How deep a hypoid pinion reaches into its ring gear depends on the gap under its bearing carrier's flange, and this part fills that gap. The right gap differs with each lapped gear set and its bearings, from 0.6 to 1.4 mm, and must be hit within 0.01 mm. The flange is 62 mm across, cut flat 24 mm from the axis on one side to clear another bearing's bore. A 42 mm spigot passes through, and four M5 screws clamp the flange on a 52 mm circle, at ±70° and ±135° from the flat's middle. Fitters may swap the part during the trial of tooth contact. Expect 2,000 tables a year, one in each.

Swapping has to change one thing only, the pinion's depth. So each shim is a single ring, ground on both faces, in grades 0.01 mm apart round a nominal 1 mm. The fitter replaces one ring by another and never adds up a stack.

It is laser-cut from hardened spring steel strip, which stays flat and does not bruise when it is clamped again and again. The outside copies the flange, flat included, so the neighbouring bore stays open. The 42.4 mm bore hangs loose on the spigot, which does the centring. The 5.5 mm screw holes leave 2 mm of metal to the bore and a little more to the rim. That is enough for a piece loaded only in compression.

CAD program (CadQuery, mm):

```python
"""Pinion shim. Under the cartridge's flange; it sets the pinion's depth."""

import math
import cadquery as cq

CLEAR = {5: 5.5, 6: 6.6, 8: 9}
SHIM_T, SHIM_PLAY = 1, 0.2  # each shim is one ring, ground in grades 0.01 apart
CARTRIDGE_D = 42
CARTRIDGE_FLANGE_D = 62
CARTRIDGE_FLAT = 24
CARTRIDGE_PCD = 52
CARTRIDGE_ANGLES = (70, 135)


def polar(r, degrees):
    return r * math.cos(math.radians(degrees)), r * math.sin(math.radians(degrees))


CARTRIDGE_SCREWS = [polar(CARTRIDGE_PCD / 2, way * angle) for angle in CARTRIDGE_ANGLES for way in (1, -1)]

beyond_flat = (
    cq.Workplane("YZ", origin=(CARTRIDGE_FLAT, 0, 0))
    .rect(2 * CARTRIDGE_FLANGE_D, 4 * SHIM_T)
    .extrude(CARTRIDGE_FLANGE_D)
)

shim = (
    cq.Workplane("XY")
    .circle(CARTRIDGE_FLANGE_D / 2)
    .circle(CARTRIDGE_D / 2 + SHIM_PLAY)
    .pushPoints(CARTRIDGE_SCREWS)
    .circle(CLEAR[5] / 2)
    .extrude(SHIM_T)
    .cut(beyond_flat)
)

result = shim
```
